Two glasses of a lens must stand a fixed distance apart inside their barrel, and this part sets that distance.

- Both glasses are 36 mm across, in a bore of 36.04 mm.
- The front glass's rear face is slightly hollow, of radius 418 mm, with a flat rim outside radius 16.5 mm that lies 0.33 mm behind the middle of the face.
- The rear glass's front face bulges forward, with a radius of 31.3 mm out to its edge.
- The middles of the two faces must be 0.5 mm apart.
- A beam 32.8 mm wide passes through, and stray light must not be thrown back into it.
- A threaded ring clamps the stack lightly from the front.
- 1,000 a year.

A plain ring does it, and the only real question is where it touches the curved glass. I let its inner edge touch, at radius 16.5. That is as far in as the front glass's flat rim goes, and the 33 mm hole still clears the beam.

The length follows. At that radius the rear glass has fallen back 31.3 - √(31.3² - 16.5²) = 4.70 mm, and the flat rim lies 0.33 mm back, so the ring is 0.5 + 4.702 - 0.326 = 4.876 mm long. A different contact radius would need a different length.

The outside is 36 mm, the same as the glasses, so the bore centres it too. That gives a 1.5 mm wall, which turns easily in aluminium 6061-T6. Black anodising keeps the bore from reflecting.

The part in CadQuery (millimetres):

```python
"""Spacer."""

from math import sqrt
import cadquery as cq

GLASS = {"Front element": (36, (-18, 72.5, 18), (-14.7, 418, 16.5)),  # index 1.511
         "Crown element": (36, (-14.2, 31.3, 18), (-6.4, 193, 18)),  # 1.519
         "Flint element": (36, (-6.4, 193, 18), (-4.6, 42.4, 14.3)),  # 1.699
         "Negative element": (37, (21.8, -22.4, 15), (25.2, -56.2, 18.5)),  # 1.552
         "Rear element": (42, (30.6, -87.3, 20), (34.8, -45.5, 21))}  # 1.640; focal length 180.3, back focus 74.7
SPACER_R = 16.5


def glass_height(name, face, r):
    """Height of a glass's front (1) or rear (2) face at a radius."""
    vertex, radius, land = GLASS[name][face]
    return vertex + radius * (1 - sqrt(1 - (min(r, land) / radius) ** 2))


length = glass_height("Crown element", 1, SPACER_R) - glass_height("Front element", 2, SPACER_R)
spacer = (
    cq.Workplane("XY")
    .circle(GLASS["Crown element"][0] / 2)
    .circle(SPACER_R)
    .extrude(length)
)

result = spacer
```
